A robot arm's base has a rear window closed by a flat 5 mm steel panel that carries the cable sockets. Design the seal between them.

- Datum: lower left corner of the raised rim, seen from outside.
- The rim is 330 wide and 140 high, with 8 mm corner radii. The panel has the same outline.
- The window runs from x = 20 to 312 and y = 22 to 118, with 12 mm corner radii, and must stay open.
- Ten M6 screws pass through the joint at x = 10, 106, 193, 256 and 321, at y = 10 and 130.
- The closed joint is 1 mm thick.
- Coolant and chips outside; the joint must hold to IP67.
- The panel comes off for service.
- 200 a year.

The screws stand up to 120 mm apart on a thin panel. Solid rubber would push the panel out between them and open the joint. I use closed-cell nitrile sponge, 2 mm thick when free. Drawn down to the 1 mm joint it is squeezed by half, so it still presses where the panel bows, and it needs little force.

The outline and window follow the rim, which leaves a band 18 to 22 mm wide. The ten holes are 6.3 mm, just over the screws, so the screws locate the soft frame as they go in.

It is one flat piece, cut from sheet on a knife plotter. At 200 a year that needs no cutting die. It must not be cut by laser: nitrile sponge is commonly blended with PVC, which gives off hydrogen chloride when it burns.

CAD program (build123d, mm):

```python
"""Panel gasket, seen from outside. The brief's datum, the rim's lower left corner, is at x = -232, y = 16; z = 0 is the side on the rim."""

import math
from dataclasses import dataclass, replace
from build123d import *

def plan(z):
    """Seen from above: (x, y)."""
    return Plane.XY.offset(z)


def rear(x):
    """Seen from behind: (y, z)."""
    return Plane.YZ.offset(x)


def grid(us, vs):
    return [(u, v) for v in vs for u in us]


def box(u0, u1, v0, v1, r=0):
    """The corners (u, v, radius) of a rectangle."""
    return [(u0, v0, r), (u1, v0, r), (u1, v1, r), (u0, v1, r)]


def inset(corners, by, least=3):
    """Anticlockwise corners moved inward."""
    moved = []
    for a, b, c in zip(corners[-1:] + corners[:-1], corners, corners[1:] + corners[:1]):
        u, v = (Vector(b[:2]) - Vector(a[:2])).normalized(), (Vector(c[:2]) - Vector(b[:2])).normalized()
        p = Vector(b[:2]) + Vector(-u.Y - v.Y, u.X + v.X) * (by / (1 + u.dot(v)))
        moved.append((p.X, p.Y, max(b[2] - math.copysign(1, u.cross(v).Z) * by, least)))
    return moved


def shrunk(circles, by):
    return [(u, v, r - by) for u, v, r in circles]


PITCH = {3: 0.5, 4: 0.7, 5: 0.8, 6: 1, 8: 1.25, 10: 1.5, 12: 1.75, 16: 2, 20: 2.5}  # ISO 261, coarse
CLEARANCE = {3: 3.4, 4: 4.5, 5: 5.5, 6: 6.6, 8: 9, 10: 11, 12: 13.5, 16: 17.5, 20: 22}  # ISO 273, medium
COUNTERBORE = {3: 6.5, 4: 8, 5: 10, 6: 11, 8: 15, 10: 18, 12: 20, 16: 26}
GASKET = 1
SPONGE = 2


@dataclass(frozen=True)
class Holes:
    """Holes that go down from a plane. kind: drill, ream, tap, or sink for a flat bottom."""
    plane: Plane
    spots: list
    d: float
    depth: float
    kind: str = "drill"
    through: bool = False
    fine: float = 0

    @property
    def pitch(self):
        return self.fine or PITCH[self.d]

    @property
    def core(self):
        """The tap drill, and how deep it goes."""
        return round(self.d - self.pitch + 0.01, 1), self.depth + (0 if self.through else 2 * self.pitch)

    @property
    def places(self):
        return [self.plane.location * Pos(*spot) for spot in self.spots]

    @property
    def threads(self):
        return [{"male": False, "d": self.d, "pitch": self.pitch, "from": list(p.position), "to": list((p * Pos(0, 0, -self.depth)).position)} for p in self.places]


@dataclass(frozen=True)
class Bolts:
    """Socket screws across a joint face, whose normal points to their heads. sunk: depth of the counterbore; through: thickness of a piece tapped right through."""
    plane: Plane
    spots: list
    d: float
    grip: float
    length: float
    sunk: float = 0
    through: float = 0

    @property
    def clear(self):
        return Holes(self.plane.offset(self.grip + self.sunk), self.spots, CLEARANCE[self.d], self.grip + self.sunk, through=True)

    @property
    def counterbore(self):
        return Holes(self.plane.offset(self.grip + self.sunk), self.spots, COUNTERBORE[self.d], self.sunk, "sink")

    @property
    def tapped(self):
        return Holes(self.plane, self.spots, self.d, self.through or math.ceil(self.length - self.grip + 2 * PITCH[self.d]), "tap", bool(self.through))

    @property
    def places(self):
        return [self.plane.location * Pos(*spot, self.grip) for spot in self.spots]

    def on(self, plane):
        """The pattern of a piece that stands on this plane, in the frame of the link."""
        return replace(self, plane=Plane(plane.location * self.plane.location))


@dataclass(frozen=True)
class Lid:
    """A plate on a gasket over a window; outline and window are corners on the plane of the joint face."""
    plane: Plane
    outline: list
    window: list
    spots: list
    d: float = 6
    length: float = 12
    thickness: float = 3
    round: bool = False  # outline and window are circles with a belt round them
    sponge: bool = True  # else its gasket is solid rubber

    @property
    def bolts(self):
        return Bolts(self.plane, self.spots, self.d, GASKET + self.thickness, self.length)


PANEL = Lid(rear(325), box(-232, 98, 16, 156, 8), box(-212, 80, 38, 134, 12), grid((-222, -126, -39, 24, 89), (26, 146)), 6, 16, 5)


def outline(corners):
    """A sketch through corners (u, v) or (u, v, radius)."""
    arcs = []
    for a, b, c in zip(corners[-1:] + corners[:-1], corners, corners[1:] + corners[:1]):
        p, r = Vector(b[:2]), b[2] if len(b) > 2 else 0
        u, v = (Vector(a[:2]) - p).normalized(), (Vector(c[:2]) - p).normalized()
        half = math.acos(max(-1, u.dot(v))) / 2
        arcs.append([p + u * (r / math.tan(half)), p + (u + v).normalized() * (r / math.sin(half) - r), p + v * (r / math.tan(half))] if r else [p])
    return joined(arcs)


def belt(circles):
    """A sketch drawn taut, anticlockwise, round circles (u, v, radius); a negative radius is a hollow."""
    normals = [math.atan2(b[1] - a[1], b[0] - a[0]) - math.acos((a[2] - b[2]) / math.dist(a[:2], b[:2])) for a, b in zip(circles, circles[1:] + circles[:1])]
    arcs = []
    for (u, v, r), start, stop in zip(circles, normals[-1:] + normals[:-1], normals):
        sweep = (stop - start) % math.tau - (math.tau if r < 0 else 0)
        arcs.append([Vector(u + r * math.cos(start + sweep * k / 2), v + r * math.sin(start + sweep * k / 2)) for k in range(3)])
    return joined(arcs)


def joined(arcs):
    """The face inside points and three-point arcs, with straight lines between them."""
    edges = []
    for arc, following in zip(arcs, arcs[1:] + arcs[:1]):
        if len(arc) == 3:
            edges.append(Edge.make_three_point_arc(*arc))
        if (following[0] - arc[-1]).length > 1e-6:
            edges.append(Edge.make_line(arc[-1], following[0]))
    return Face(Wire(edges))


def spun(profile):
    """A profile of corners (radius, height) or (radius, height, rounding) revolved about z."""
    with BuildPart(mode=Mode.PRIVATE) as body:
        revolve(Plane.XZ * outline(profile), Axis.Z)
    return body.part


def drill(*patterns):
    tools = []
    for holes in patterns:
        r = holes.d / 2
        profile = [(0, 0), (r, 0), (r, -holes.depth), (0, -holes.depth)]
        if holes.kind == "tap" and not holes.through:
            core, deep = holes.core
            profile[-1:] = [(core / 2, -holes.depth), (core / 2, -deep), (0, -deep)]
        elif holes.kind == "ream" and not holes.through:
            profile[-1:] = [(r - 0.1, -holes.depth), (r - 0.1, -holes.depth - 1), (0, -holes.depth - 1)]
        tool = spun(profile)
        tools += [place * tool for place in holes.places]
    if tools:
        add(tools, mode=Mode.SUBTRACT)


def lid_sketch(lid, by=0):
    return belt(shrunk(lid.outline, by)) if lid.round else outline(inset(lid.outline, by))


def window_sketch(lid):
    return belt(lid.window) if lid.round else outline(lid.window)


def plate(sketch, thickness, *patterns, windows=()):
    with BuildPart() as sheet:
        extrude(sketch, amount=thickness, dir=(0, 0, 1))
        for window in windows:
            extrude(window, amount=thickness, dir=(0, 0, 1), mode=Mode.SUBTRACT)
        drill(*[Holes(plan(thickness), spots, d, thickness, through=True) for spots, d in patterns])
    return sheet.part


def gasket(sketch, window, *bolts, thickness=GASKET):
    return plate(sketch, thickness, *[(b.spots, b.d + 0.3) for b in bolts], windows=[window])


lid = PANEL

result = gasket(lid_sketch(lid), window_sketch(lid), lid.bolts, thickness=SPONGE if lid.sponge else GASKET)
```
